- Seals a suction cup against upright glass and carries the pane's weight by friction.
- Fits on a round aluminium plate; datum is the plate's back, heights run toward the glass.
- Plate: 168 mm across, 12 thick, with a rim groove 165 mm across from 3 to 10 mm. A hub, 84 mm across, stands up to 19 mm.
- Suction port: 13 mm, 60 mm off centre, at 12 mm height. The seal may be fitted at any angle.
- It must seal on at least 177 mm diameter; the lip may be up to 250 mm across.
- Load: 0.8 bar presses it on the glass, with 368 N of weight along the face.
- Clean, dry glass, no marks. Changed by hand. 300 a year.

Sealing and carrying are split between two features. A thin outer lip, 200 mm across and 0.8 mm thick at its edge, seals on 192 mm. It stands 2 mm proud, so it meets the glass first. Four ribs behind it then take the load: 2,316 N on about 5,600 mm² is 0.4 MPa. Six radial channels keep vacuum spread between them.

The part is compression moulded in NBR, soft enough to snap over the rim. A bead fills the groove, and the diameters are about 2% under the plate's, so it sits stretched. Its eye bears on the hub, which takes the weight.

A ring channel, 9 mm wide and 2 deep, runs in the back at the port's radius. Six 6 mm holes lead from it to the face, so the fitting angle does not matter.

The part in build123d (millimetres):

```python
"""Cup seal."""

from functools import cache
from build123d import *

CUP_H = 24
LIP_D = 200
LIP_LAND = 0.8
PLATE_D, PLATE_T = 168, 12
HUB_D = 84
RIM_GROOVE_Z = 3
RIM_GROOVE_W = 7
RIM_GROOVE_D = 165
CUP_PORT_R = 60
SEAL_RING_W, SEAL_RING_DEPTH, SEAL_HOLE_D = 9, 2, 6  # a ring channel over the port, so the seal may sit at any angle
SEAL_WEB, TREAD_RADII, TREAD_W, CHANNELS, CHANNEL_W = 5, (45.5, 52, 68, 76), 4, 6, 5
LIP_PROUD, SEAL_UNDERSIZE = 2, 0.98  # the lip meets the glass before the tread; the seal is stretched on
HERE = Location()


def half_section(points):
    with BuildSketch(Plane.XZ) as half:
        Polygon(*dict.fromkeys(points), align=None)
    return half.sketch


def turned(points, at=HERE, mode=Mode.ADD):
    revolve(at * half_section(points), Axis.Z.located(at), mode=mode)


@cache
def make_cup_seal():
    """As moulded: a bead for the rim groove, a lip, and a drained tread that the vacuum draws onto the glass."""
    rim, lip, floor, bead, tread = PLATE_D / 2, LIP_D / 2, PLATE_T + SEAL_WEB, RIM_GROOVE_Z + RIM_GROOVE_W, CUP_H - LIP_PROUD
    eye, skirt, nib = [round(d * SEAL_UNDERSIZE) / 2 for d in (HUB_D, PLATE_D, RIM_GROOVE_D)]
    with BuildPart() as seal:
        turned([(eye, PLATE_T), (skirt - 1, PLATE_T), (skirt, PLATE_T - 1), (skirt, bead), (nib, bead),
                (nib, RIM_GROOVE_Z), (rim + 3, RIM_GROOVE_Z), (rim + 5, RIM_GROOVE_Z + 2), (rim + 6, PLATE_T + 1),
                (lip, CUP_H - LIP_LAND), (lip, CUP_H), (lip - 4, CUP_H), (rim + 3, floor), (eye, floor)])
        for r in TREAD_RADII:
            turned([(r - TREAD_W / 2 - 0.5, floor), (r + TREAD_W / 2 + 0.5, floor), (r + TREAD_W / 2, tread), (r - TREAD_W / 2, tread)])
        with BuildSketch(Plane.XY.offset(floor)):
            with PolarLocations(CUP_PORT_R, CHANNELS, start_angle=90):
                Rectangle(rim - HUB_D / 2, CHANNEL_W)
        extrude(amount=CUP_H, mode=Mode.SUBTRACT)
        with BuildSketch(Plane.XY.offset(PLATE_T)):
            Circle(CUP_PORT_R + SEAL_RING_W / 2)
            Circle(CUP_PORT_R - SEAL_RING_W / 2, mode=Mode.SUBTRACT)
        extrude(amount=SEAL_RING_DEPTH, mode=Mode.SUBTRACT)
        with PolarLocations(CUP_PORT_R, CHANNELS, start_angle=90):
            Hole(SEAL_HOLE_D / 2)
    return seal.part


result = make_cup_seal()
```
